Soft end stop around the ball screw, at the motor end of a linear stage.

- Datum: inner face of the end plate.
- Seat: a round cup in the plate, 28.5 mm across and 3 mm deep. A 23 mm hole for the screw goes on through its floor.
- The screw, 16 mm in diameter, turns in the middle, with a 17 mm collar from the datum outward. Neither may be touched.
- The ball nut's flange comes toward the plate. First contact is wanted when it is 17 mm away.
- The flange's face is flat outside a 22 mm recess. Around it stand six screw heads, 5 mm high, whose inner edges lie on a 29.5 mm circle.
- Impact: 41 kg at 0.2 m/s and 0.75 J from the turning screw and motor, with up to 1,360 N of motor thrust behind it.
- Grease from the screw reaches it.
- One per stage, 600 stages a year.

Grease rules out natural rubber, so the sleeve is nitrile, in a hard grade of 90 Shore A. It is cut from tube, since a plain sleeve needs no mould.

The length is 20 mm: 3 mm in the cup and 17 mm standing out. The 28 mm outside diameter fits the cup and passes inside the screw heads with 0.75 mm to spare. The 19 mm bore clears the screw by 1.5 mm all round, and the collar by 1 mm. The cup is 0.5 mm wider than the sleeve and does not grip it, so the sleeve is glued in with cyanoacrylate, which keeps it off the screw.

The flange presses on the ring between 22 and 28 mm, which is 236 mm². Full motor thrust gives 1,360 / 236 = 5.8 MPa. The cup's floor backs the sleeve only between 23 and 28 mm, which is 200 mm², so the pressure there is higher: 1,360 / 200 = 6.8 MPa. How far the sleeve bulges toward the screw and the heads, and into the hole in the floor, at impact is to be tested.

The model, in CadQuery:

```python
"""Buffer. z = 0 is the free end, which the flange meets; the plate's inner face is at z = 17."""

import cadquery as cq

STROKE = 500
BODY_L = 700
CARRIAGE_X = 194
OVERTRAVEL = 4  # from the rated travel to each buffer
NUT_FLANGE_T = 10
BUFFER_D = 28
BUFFER_BORE = 19
PLATE_CUP_L = 3
SLIDER_L = 138
NUT_X = CARRIAGE_X + SLIDER_L / 2
RATED = ((BODY_L - STROKE) / 2 - CARRIAGE_X, (BODY_L + STROKE) / 2 - CARRIAGE_X)
TRAVEL = (RATED[0] - OVERTRAVEL, RATED[1] + OVERTRAVEL)
DRIVE_BUFFER_X = NUT_X + NUT_FLANGE_T + TRAVEL[1]
BUFFER_L = BODY_L + PLATE_CUP_L - DRIVE_BUFFER_X
outside = BUFFER_D
bore = BUFFER_BORE
length = BUFFER_L

result = cq.Workplane("XY").circle(outside / 2).circle(bore / 2).extrude(length)
```
